Each mini servo ships with an arm that turns its shaft's motion into pushrod travel. Annual need: 10,000.

Datum: end of the shaft, z up, mm. The shaft has a 25-tooth spline, 4.9 outside and 4.38 at the roots, for 4.4 below its end, and an M2.5 thread 4.6 deep. The screw is M2.5×5 with a 4.5×1.6 head. The servo's case tops out at -3.8. Ribs beside the servo, 14 apart, reach -1.7, and the arm swings over them. There is 5.3 free above the shaft's end.

The shaft turns 62° each way. The pushrod, a 0.9 mm wire, must move at least 14 mm and hold 1.5 kg from a lasting 0.14 N·m. A second, shorter stroke is useful, and so is a way to trim the neutral angle. A jam puts 0.65 N·m on the arm for half a second.

Outdoor use in dry weather.

Stroke asks for a radius of at least 7.9 mm and the lasting pull for at most 9.5 mm. The outer hole is at 9.3 mm and a second at 7 mm, both 1 mm across.

The fine spline settles the process: an injection mould forms it in every part at no extra work. PA6 is tough enough to take the shaft's teeth 0.02 mm tight, which removes play. The socket is 2.3 mm deep with a 0.45 mm lead-in, and its teeth see about 23 MPa in a jam.

There are four arms. A quarter turn is 6.25 teeth, so changing arms trims the neutral in steps of 3.6°.

The arms are 1.8 mm thick and about 5 mm wide, with 0.9 mm fillets between them. A jam bends their root at 50 MPa, high for damp nylon and to be tested; the lasting load gives 11 MPa.

A 1.2 mm web under the screw's head leaves 3.8 mm of screw in the shaft.

CAD program (FreeCAD, mm):

```python
"""Horn."""

import math
import FreeCAD as App
import Part
from FreeCAD import Vector

BACKLASH = 0.015                                 # off each tooth
ROOT_CLEARANCE = 0.25                            # in modules; the root is rounded within it


def root_d(module, teeth, shift):
    return module * (teeth - 2 - 2 * ROOT_CLEARANCE + 2 * shift)


SPLINE = dict(module=0.2, teeth=25, shift=-0.3, pressure_angle=30)   # hobby servo spline, 25 teeth, 5 mm
SPLINE_D = 4.9
HORN_SPAN, HORN_TIP_W, HORN_ROOT_W, HORN_T, HORN_TOP = 24, 5, 5.3, 1.8, 1.8
HORN_HUB_D, HORN_SOCKET_DEPTH = 7.3, 2.3
HORN_RECESS_D, HORN_WEB = 6, 1.2
HORN_HOLE_D, HORN_HOLES = 1, (7, 9.3)
HORN_EDGE_R, HORN_CROTCH_R, HORN_FILLET = 0.25, 0.9, 0.3
SPLINE_PLAY = 0.04                               # on the diameter
SPLINE_GRIP, SPLINE_LEAD = 0.02, 0.45            # interference across each tooth, and the chamfer of the socket's mouth
DRAFT = 1                                        # degrees, on the hub
HORN_SCREW_HOLE_D = 2.7


def polar(radius, angle, z=0):
    return Vector(radius * math.cos(angle), radius * math.sin(angle), z)


def toothed(module, teeth, shift, pressure_angle, outside, backlash=BACKLASH):
    """Outline of an involute gear with a tooth on +X; outside: a blank smaller than the full tips."""
    pressure = math.radians(pressure_angle)
    base = module * teeth / 2 * math.cos(pressure)
    root, tip = root_d(module, teeth, shift) / 2, outside / 2
    thickness = module * (math.pi / 2 + 2 * shift * math.tan(pressure)) - backlash

    def half_tooth(radius):
        angle = math.acos(min(base / radius, 1))
        return thickness / (module * teeth) + math.tan(pressure) - pressure - math.tan(angle) + angle

    def spline(points):
        curve = Part.BSplineCurve()
        curve.interpolate(points)
        return curve.toShape()

    foot = root + ROOT_CLEARANCE * module
    flank = [foot + (tip - foot) * k / 4 for k in range(5)]
    edges = []
    for tooth in range(teeth):
        at, pitch = 2 * math.pi * tooth / teeth, 2 * math.pi / teeth
        rising = [polar(r, at - half_tooth(r)) for r in flank]
        falling = [polar(r, at + half_tooth(r)) for r in reversed(flank)]
        edges += [
            spline(rising),
            Part.Arc(rising[-1], polar(tip, at), falling[0]).toShape(),
            spline(falling),
            Part.Arc(falling[-1], polar(root, at + pitch / 2), polar(foot, at + pitch - half_tooth(foot))).toShape(),
        ]
    return Part.Face(Part.Wire(edges))


def rim(part, z, diameter):
    """The round edges of that diameter at that height."""
    return [e for e in part.Edges if isinstance(e.Curve, Part.Circle)
            and abs(e.Curve.Center.z - z) < 1e-4 and abs(2 * e.Curve.Radius - diameter) < 1e-4]


tip = (HORN_SPAN - HORN_TIP_W) / 2
underside = HORN_TOP - HORN_T
crest = root_d(SPLINE["module"], SPLINE["teeth"], SPLINE["shift"]) / 2

# Cross of four tapered arms, with rounded crotches
slope = (HORN_ROOT_W - HORN_TIP_W) / 2 / tip
lean = math.atan(slope)
centre = (HORN_ROOT_W / 2 + HORN_CROTCH_R / math.cos(lean)) / (1 + slope)
near = centre - HORN_CROTCH_R * math.cos(lean)
far = centre - HORN_CROTCH_R * math.sin(lean)
middle = centre - HORN_CROTCH_R * math.sqrt(0.5)
outline = [(far, -near), (tip, -HORN_TIP_W / 2), (tip + HORN_TIP_W / 2, 0), (tip, HORN_TIP_W / 2),
           (far, near), (middle, middle), (near, far)]
edges = []
for arm in range(4):
    turn = App.Rotation(Vector(0, 0, 1), 90 * arm)
    p = [turn.multVec(Vector(x, y, underside)) for x, y in outline]
    edges += [
        Part.LineSegment(p[0], p[1]).toShape(),
        Part.Arc(p[1], p[2], p[3]).toShape(),
        Part.LineSegment(p[3], p[4]).toShape(),
        Part.Arc(p[4], p[5], p[6]).toShape(),
    ]
horn = Part.Face(Part.Wire(edges)).extrude(Vector(0, 0, HORN_T))
horn = horn.makeFillet(HORN_EDGE_R, [e for e in horn.Edges if abs(e.CenterOfMass.z - HORN_TOP) < 1e-4])

# Hub
hub_h = underside + HORN_SOCKET_DEPTH
hub = Part.makeCone(HORN_HUB_D / 2 - hub_h * math.tan(math.radians(DRAFT)), HORN_HUB_D / 2, hub_h,
                    Vector(0, 0, -HORN_SOCKET_DEPTH))
horn = horn.fuse(hub).removeSplitter()
horn = horn.makeFillet(HORN_FILLET, rim(horn, underside, HORN_HUB_D))

# Socket for the 25-tooth servo spline
socket = toothed(**SPLINE, outside=SPLINE_D + SPLINE_PLAY, backlash=BACKLASH + SPLINE_GRIP)
socket.translate(Vector(0, 0, -HORN_SOCKET_DEPTH))
horn = horn.cut(socket.extrude(Vector(0, 0, HORN_SOCKET_DEPTH)))
horn = horn.cut(Part.makeCone(crest + SPLINE_LEAD, crest - SPLINE_LEAD, 2 * SPLINE_LEAD,
                              Vector(0, 0, -HORN_SOCKET_DEPTH)))

# Screw hole with its recess, and the holes along the arms
through = HORN_TOP + HORN_SOCKET_DEPTH
horn = horn.cut(Part.makeCylinder(HORN_RECESS_D / 2, HORN_TOP - HORN_WEB, Vector(0, 0, HORN_WEB)))
horn = horn.cut(Part.makeCylinder(HORN_SCREW_HOLE_D / 2, through, Vector(0, 0, -HORN_SOCKET_DEPTH)))
for radius in HORN_HOLES:
    for arm in range(4):
        horn = horn.cut(Part.makeCylinder(HORN_HOLE_D / 2, through,
                                          polar(radius, arm * math.pi / 2, -HORN_SOCKET_DEPTH)))
horn = horn.makeFillet(HORN_FILLET, rim(horn, HORN_WEB, HORN_RECESS_D))

result = horn
Part.show(result)
```
